Design the outer housing for the left one of a robot's two distance cameras. It sits on the sloping cheek of the body and shows from outside.

Datum: centre of the camera's front face, looking straight ahead.
- Camera: a barrel 26 mm across and 34 mm long, with a flat 11.5 mm above its axis, along its back half only, that keeps it level. The lead leaves at the back. Silicone round the barrel holds it in and keeps the rain out.
- Cheek: a flat face that passes 34.8 mm from the datum and faces 0.871 outward, 0.427 forward, 0.242 up. Above a line from 21.5 mm back and 34 down to 144 back and 60 up, the body bends 6° outward, and faces 0.913 outward, 0.375 forward, 0.159 up.
- Fixings: three 4.2 mm tapping screws from inside, square to the cheek, at 82 mm back and 16 down, 82 back and 2 up, 106 back and 9 up.
- Lead hole in the cheek: 7 mm, at 105 back and 9 down.

It takes a 100 N push, rain, sun and -25 to +55 °C. 150 a year.

A straight-ahead barrel on a face that slopes two ways, with a lead that bends inside, would need a mould with several slides. At 150 a year I print it in PA12 powder, which needs no tool or supports, and paint it against the sun.

The outside is a round body 150 mm long, 34 mm across at the lens and 50 mm at its thickest, cut off by the cheek's surface so that it sits flush. Round the camera the bore has 0.1 mm of play and the same flat, so the barrel goes in only level. At the lens 3.9 mm of wall remains.

A 7 mm way runs from behind the camera to the cheek. There a pocket 20 × 8 mm and 5 mm deep, open to the body, gives the lead room to turn into the hole. The three 3.3 mm screw pilots are blind, 11 mm deep, so no rain gets in through them.

The model, in build123d:

```python
"""Left camera pod, where it stands on the robot: x to the robot's left, y to its tail, z up, from the floor under the front axle. The brief's datum is EYE_AT."""

from functools import cache
from math import radians, tan
from build123d import *

TOP = (Align.CENTER, Align.CENTER, Align.MAX)
X, Y, Z = Vector(1, 0, 0), Vector(0, 1, 0), Vector(0, 0, 1)


def lathe(*profile):
    """The solid of a profile of (radius, z)."""
    with BuildPart() as part:
        with BuildSketch(Plane.XZ):
            Polygon(*profile, align=None)
        revolve(axis=Axis.Z)
    return part.part


def hole(at, along, d, depth, **more):
    return dict(at=tuple(Vector(at)), along=tuple(Vector(along)), d=d, depth=depth, **more)


def drill(holes):
    """Cuts holes from the piece being built. Threads stand at their major diameter."""
    cutters = []
    for h in holes:
        sizes = [(h.get("ream", h["d"]), h["depth"])] + ([(h["tap"], h["tap_depth"])] if "tap" in h else [])
        cutters += [Solid.make_cylinder(d / 2, depth, Plane(h["at"], z_dir=h["along"])) for d, depth in sizes]
    add(cutters, mode=Mode.SUBTRACT)


CREASE_R = 15
CREASE_W = (3, 12)
DECK_Z = 648
SADDLE_Z = 668
BONNET_Z = 792
FLANK_X, FLANK_Y, FLANK_TAPER = 377, 262, 5.5  # the tub's flat side narrows toward the tail
FOOT_Z = 440  # the hood's and the deck's forming tools end here


def flank(y, z):
    return (FLANK_X - (y - FLANK_Y) * tan(radians(FLANK_TAPER)), y, z)


def arch(x, y):
    """The roof of the front wheel arch is one sloping plane."""
    return (x, y, 465 + 0.225 * x + 0.085 * y)


def skirt(crease, edge):
    """Corners and facets from a shell's lowest crease, past its trimmed edge, down to the tool's foot."""
    corners, middle = {}, Vector(0, (edge[0][1] + edge[-1][1]) / 2)
    for k, (c, e) in enumerate(zip(crease, edge)):
        hem = Vector(e) * 2 - Vector(c)
        foot = Vector(hem.X, hem.Y) + (Vector(hem.X * 2, hem.Y) - middle).normalized() * (hem.Z - FOOT_Z) * 0.12
        corners |= {f"L{k}": c, f"M{k}": tuple(hem), f"F{k}": (foot.X, foot.Y, FOOT_Z)}
    bands = [f"{a}{k} {b}{k} {b}{k + 1} {a}{k + 1}" for a, b in ("LM", "MF") for k in range(len(edge) - 1)]
    return corners, bands + [" ".join(f"F{k}" for k in reversed(range(len(edge))))]


HOOD_EDGE = [(0, -287, 763), (134, -218, 760), (179, -170, 714), (243, 0, 698), (276, 62, 656), (373, 256, 524), (339, 627, 551), (173, 766, 654), (0, 776, 654)]
HOOD_LIP = [(0, -281, 779), (129, -213, 775), (171, -164, 731), (235, 4, 716), (266, 71, 674), (361, 262, 545), (328, 620, 569), (164, 750, SADDLE_Z), (0, 759, SADDLE_Z)]
HOOD = {"p0": (0, -212, 808), "p1": (54, -178, 805), "p2": (46, -105, 810), "p3": (0, -92, 811), "c3": (0, 70, BONNET_Z), "s1": (120, -135, BONNET_Z), "s2": (190, -40, BONNET_Z),
        "s3": (204, 62, BONNET_Z), "s4": (207, 130, 772), "c4": (0, 130, 777), "s5": (204, 330, 686), "c5": (0, 330, 688), "s6": (198, 430, SADDLE_Z), "c6": (0, 430, SADDLE_Z)}
HOOD_FACETS = ["L0 L1 p1 p0", "L1 s1 p1", "p0 p1 p2 p3", "p1 s1 p2", "p2 s1 c3", "p3 p2 c3", "s1 s2 s3 c3", "L1 L2 s2 s1", "L2 L3 s2", "L3 L4 s3 s2", "L4 L5 s4 s3",
               "L5 s5 s4", "L5 s6 s5", "L5 L6 L7 s6", "c3 s3 s4 c4", "c4 s4 s5 c5", "c5 s5 s6 c6", "c6 s6 L7 L8"]
DECK_EDGE = [(0, 190, 600), (391, 210, 486), (364, 620, 502), (317, 921, 514), (126, 1122, 606), (0, 1126, 606)]
DECK_LIP = [(0, 200, 630), (385, 218, 507), (357, 620, 528), (310, 917, 540), (119, 1115, 630), (0, 1118, 630)]
DECK = {"t0": (0, 250, DECK_Z), "t1": (158, 250, DECK_Z), "t2": (168, 770, DECK_Z), "t3": (156, 950, DECK_Z), "t4": (88, 1094, DECK_Z), "t5": (0, 1098, DECK_Z)}
DECK_FACETS = [f"t{k} L{k} L{k + 1} t{k + 1}" for k in range(5)] + ["t0 t1 t2 t3 t4 t5"]
BODY = {
    "c0": (0, -210, 750), "c1": (0, -196, 598), "c2": (0, -223, 508), "c3": arch(0, -200), "c4": arch(0, -168), "c5": (0, -138, 290), "c6": (0, -70, 176), "c7": (0, 250, 155),
    "c8": (0, 618, 155), "c9": (0, 772, 450), "c10": (0, 928, 460), "c11": (0, 1135, 570), "c12": (0, 1135, 645), "c13": (0, 905, 562), "c14": (0, 700, 550), "c15": (0, 290, 548),
    "c16": (0, 100, 690), "c17": (0, 20, 752),  # middle line, round the nose, belly and tail
    "e0": (166, -144.7, 745), "e1": (232, 2, 712), "e2": (264, 68, 666), "e3": (362, 258, 530), "e4": (338, 706, 524), "e5": (303, 914, 536), "e6": (108, 1120, 626),  # under hood and deck
    "k0": (198, -120.5, 618), "k1": (215, -140, 533), "k2": arch(214, -116),  # the chevron's end
    "a0": arch(260, -50), "a1": arch(328, 104), "a2": (366, 194, 455), "a3": (354, 252, 186),  # lip of the wheel arch
    "f0": flank(252, 478), "f1": flank(306, 268), "f2": flank(604, 268), "f3": flank(706, 470), "r0": (316, 604, 186), "r1": (318, 752, 470), "u0": (307, 918, 479.9), "u1": (114, 1120, 571.4),
    "n0": arch(110, -122), "n1": arch(116, -82), "n2": arch(200, -44), "n3": arch(200, 48), "n4": arch(112, 92), "n5": (108, 180, 440),  # neck and damper tower, top
    "m0": (92, -96.9, 300), "m1": (98, -66, 318), "m2": (184, -36, 345), "m3": (184, 40, 345), "m4": (96, 84, 318), "m5": (92, 236, 172), "m6": (86, -58, 190),
}
BODY_FACETS = [
    "c0 c1 k0 e0", "c1 c2 k1 k0", "c2 c3 k2 k1", "k0 k1 a0", "k1 k2 a0", "e0 k0 e1", "k0 a0 e1", "e1 a0 a1", "e1 a1 e2", "e2 a1 f0 e3", "a1 a2 f0", "a2 a3 f1 f0",
    "f0 f1 f2 f3", "f1 a3 r0 f2", "f2 r0 r1 f3", "e3 f0 f3 e4", "f3 r1 e4", "r1 u0 e5 e4", "u0 u1 e6 e5", "r0 c8 c9 r1", "r1 c9 c10 u0", "u0 c10 c11 u1", "u1 c11 c12 e6",
    "c3 c4 n0 n1 n2 n3 n4 a1 a0 k2", "a1 n4 n5 a2", "a2 n5 m5 a3", "c4 c5 m0 n0", "n0 m0 m1 n1", "n1 m1 m2 n2", "n2 m2 m3 n3", "n3 m3 m4 n4", "n4 m4 m5 n5",
    "m1 m4 m3 m2", "m0 m6 m1", "m1 m6 m5 m4", "c5 c6 m6 m0", "c6 c7 m5 m6", "m5 c7 c8 r0", "a3 m5 r0",
    "c0 e0 e1 c17", "c17 e1 e2 c16", "c16 e2 e3 c15", "c15 e3 e4 c14", "c14 e4 e5 c13", "c13 e5 e6 c12"]
SHELLS = {"hood": (HOOD, HOOD_FACETS, skirt(HOOD_LIP, HOOD_EDGE)), "deck": (DECK, DECK_FACETS, skirt(DECK_LIP, DECK_EDGE)), "body": (BODY, BODY_FACETS, ({}, []))}


@cache
def form(name, depth=0):
    """A shell's faceted form with every crease and corner blended: its outer face, or at a depth the face that lies so far inside it."""
    corners, facets, (more_corners, more_facets) = SHELLS[name]
    at = {n: Vector(p) for n, p in (corners | more_corners).items()}
    twin = {n: n + "'" if p.X else n for n, p in at.items()}
    at |= {twin[n]: Vector(-p.X, p.Y, p.Z) for n, p in at.items()}
    rings = [f.split() for f in facets + more_facets]
    rings += [[twin[n] for n in reversed(ring)] for ring in rings]
    before, after, normal = {}, {}, {}  # a facet's corner goes by the edge (a, b) that leaves it
    for ring in rings:
        whole = sum((at[a].cross(at[b]) for a, b in zip(ring, ring[1:] + ring[:1])), Vector())
        for k, a in enumerate(ring):
            p, b = ring[k - 1], ring[(k + 1) % len(ring)]
            before[a, b], after[p, a] = p, b
            normal[a, b] = ((at[b] - at[a]).cross(at[p] - at[a]) if len(ring) == 4 else whole).normalized()
    way = {(a, b): (at[b] - at[a]).normalized() for a, b in before}
    across = {(a, b): (a, after[b, a]) for a, b in before}
    width = {e: min(max(CREASE_R * tan(radians(normal[e].get_angle(normal[across[e]])) / 2), CREASE_W[0]), CREASE_W[1]) for e in before}
    sine = {(a, b): way[a, b].cross(way[a, p]).dot(normal[a, b]) for (a, b), p in before.items()}
    run = {}  # how far along each crease the corner's blend reaches
    for (a, b), other in across.items():
        need = max(width[a, before[a, b]] / max(abs(sine[a, b]), 0.5), width[other] / max(abs(sine[other]), 0.5))
        run[a, b] = min(need, 0.4 * (at[b] - at[a]).length)
    ridge = {e: at[e[0]] + way[e] * run[e] - (normal[e] + normal[o]) * (depth / (1 + normal[e].dot(normal[o]))) for e, o in across.items()}
    start = {}  # where the blends leave each facet's corner
    for (a, b), p in before.items():
        u, v = way[a, b], way[a, p]
        inward = u * run[a, b] + v * run[a, p] if sine[a, b] > 0.5 or u.dot(v) > 0 else normal[a, b].cross(u - v).normalized() * max(width[a, b], width[a, p])
        start[a, b] = at[a] + inward - normal[a, b] * depth
    inner = {(a, b): (ridge[a, b] + ridge[a, p]) / 2 for (a, b), p in before.items()}
    middle = {a: sum(near, Vector()) / len(near) for a in at for near in [[p for e, p in inner.items() if e[0] == a]]}

    def blend(corner, crease, other):
        return [start[corner], (start[corner] + ridge[crease]) / 2, (start[corner] + start[other] + ridge[crease] * 2) / 4]

    faces = []
    for (a, b), p in before.items():
        e, far = (a, b), (b, after[a, b])
        out, back = blend(e, e, across[e]), blend(e, (a, p), (a, p))
        faces.append(Face.make_bezier_surface([out, blend(far, (b, a), (b, a))]))
        faces.append(Face.make_bezier_surface([out, [back[1], inner[e], (inner[e] + inner[across[e]]) / 2], [back[2], (inner[e] + inner[a, p]) / 2, middle[a]]]))
    for ring in rings:
        q = [start[e] for e in zip(ring, ring[1:] + ring[:1])]
        twisted = len(q) == 4 and abs((q[3] - q[0]).dot(normal[ring[1], ring[2]])) > 1e-6
        faces.append(Face.make_bezier_surface([q[:2], q[:1:-1]]) if twisted else Face(Wire.make_polygon(q)))
    return Solid(Shell(faces)).fix()


def facet(names):
    """The outer face of a flat facet of the lower body."""
    a, b, c = (Vector(BODY[n]) for n in names.split())
    return Plane(a, z_dir=(b - a).cross(c - a))


def on(plane, x=None, y=None, z=None):
    """The point of a plane that has the two coordinates given."""
    free = X if x is None else Y if y is None else Z
    p = Vector(x or 0, y or 0, z or 0)
    return p + free * ((plane.origin - p).dot(plane.z_dir) / free.dot(plane.z_dir))


CHEVRON, CORNER, TEMPLE, CHEEK, COWL, FLANK = (facet(f) for f in ("c1 c2 k1", "k0 k1 a0", "k0 a0 e1", "e1 a0 a1", "c0 c1 k0", "f0 f1 f2"))
EYE_AT, EYE_SCREWS, EYE_LEAD = Vector(218, -142, 652), [dict(y=-60, z=636), dict(y=-60, z=654), dict(y=-36, z=661)], dict(y=-37, z=643)
EYE_WAY_D = 7  # for a stereo camera's lead, through its pod and the body
PILOT = {2.2: 1.7, 2.9: 2.3, 4.2: 3.3}


def blind_pilots(plane, screws, deep):
    return [hole(on(plane, **where) - plane.z_dir, plane.z_dir, PILOT[4.2], deep + 1) for where in screws]


EYE_D, EYE_L, EYE_FLAT = 26, 34, 11.5  # a flat on the barrel keeps the camera level
EYE_POCKET = (20, 8, 5)  # long, wide, deep: open toward the body, it gives the lead room to turn into the wall
EYE_KNEE = on(TEMPLE, **EYE_LEAD) + TEMPLE.z_dir * EYE_WAY_D / 2


def eye_barrel(play):
    with BuildPart() as barrel:
        Cylinder(EYE_D / 2 + play, EYE_L + 20 * play, align=TOP)
        with Locations((0, EYE_FLAT + play, -EYE_L / 2 - play)):
            Box(EYE_D, EYE_D, EYE_L, align=(Align.CENTER, Align.MIN, Align.MAX), mode=Mode.SUBTRACT)
    return barrel.part


@cache
def make_left_camera_pod():
    front, back = Plane(EYE_AT, x_dir=X, z_dir=-Y), EYE_AT + Y * EYE_L
    way, (long, wide, deep) = EYE_KNEE - back, EYE_POCKET
    with BuildPart() as pod:
        add(front * lathe((0, 0), (17, 0), (21, -4), (24, -40), (25, -112), (16, -150), (0, -150)))
        add(form("body"), mode=Mode.SUBTRACT)
        add(front * eye_barrel(0.1), mode=Mode.SUBTRACT)
        drill(blind_pilots(TEMPLE, EYE_SCREWS, 11) + [hole(back, way, EYE_WAY_D, way.length)])
        with BuildSketch(Plane(on(TEMPLE, **EYE_LEAD), x_dir=TEMPLE.z_dir.cross(TEMPLE.z_dir.cross(way)), z_dir=TEMPLE.z_dir)):
            with Locations(((long - wide) / 2, 0)):
                SlotOverall(long, wide)
        extrude(amount=deep, both=True, mode=Mode.SUBTRACT)
    return pod.part


result = make_left_camera_pod()
```
